- First reduction in a battery toy: it takes the motor's turning to a wheel at right angles, 24 to 1.
- Datum: the motor's front face, on the shaft's axis.
- Motor shaft: plain steel, 2 mm thick, ending 9 mm from the face. A bearing boss, 6.1 mm across, stands 1.6 mm out.
- Wheel: acetal, 24 straight teeth, module 0.5, 20° pressure angle, 3 mm wide. Its axis crosses 7.3 mm from the face, at 8.5 mm from the shaft's axis. The way the motor turns calls for a right-handed partner.
- A fixed stop stands 11.6 mm from the face.
- Speed 7,000 rpm; torque 0.7 mN m running and 2.7 mN m stalled.
- Greased once, for life.
- 200,000 a year, fitted without glue.

One turn must move the wheel one tooth, so the worm has a single thread with a lead of π × 0.5 = 1.57 mm. The wheel's pitch diameter is 12 mm, and the 8.5 mm spacing leaves 5 mm for the worm's.

Acetal slides well on a greased wheel. This wheel is acetal too, and the pair would squeak and wear if it ran dry, so it depends on the grease. Injection moulding, parted along the axis, forms the thread without cutting, and a slide makes the bore.

The bore is 1.95 mm and is pressed on the 2 mm shaft. About 0.9 mm of wall remains under the thread. The worm starts 0.5 mm clear of the motor's boss. Its bore is 7.3 mm deep, so it grips 6.9 mm of shaft and keeps 0.4 mm spare at the closed end.

At stall, the thrust is at most 2π × 2.7/1.57 = 10.8 N. If that makes the worm creep outwards, it meets the stop after 0.5 mm. At 9 mm long, it reaches past the wheel's axis on both sides.

The part in CadQuery (millimetres):

```python
"""Worm. Right-handed; z = 0 is the end toward the motor."""

import math
import cadquery as cq

MODULE = 0.5
WORM_D, WORM_L, WORM_BORE = 5, 9, 7.3  # pitch diameter, length, depth of its bore
WORM_LEAD = math.pi * MODULE
PRESS_BORE = 1.95
WORM_X = 5.2
UP = (True, True, False)

pitch, flank = WORM_D / 2, math.tan(math.radians(20))
gap = lambda r: WORM_LEAD / 4 + (r - pitch) * flank
root, out = pitch - 1.2 * MODULE, pitch + MODULE + 0.1
turn = (
    cq.Workplane("XZ")
    .polyline([(root, -gap(root)), (out, -gap(out)), (out, gap(out)), (root, gap(root))])
    .close()
    .sweep(
        cq.Wire.makeHelix(WORM_LEAD, WORM_LEAD, pitch),
        isFrenet=True,
        transition="transformed",
        clean=False,
    )
    .solids()
    .val()
)

bore = cq.Workplane("XY").cylinder(WORM_BORE, PRESS_BORE / 2, centered=UP)
worm = cq.Workplane("XY").cylinder(WORM_L, pitch + MODULE, centered=UP).cut(bore)
for k in range(-4, 3):
    worm = worm.cut(turn.moved(cq.Location((0, 0, WORM_X + k * WORM_LEAD))), clean=False)

result = worm
```
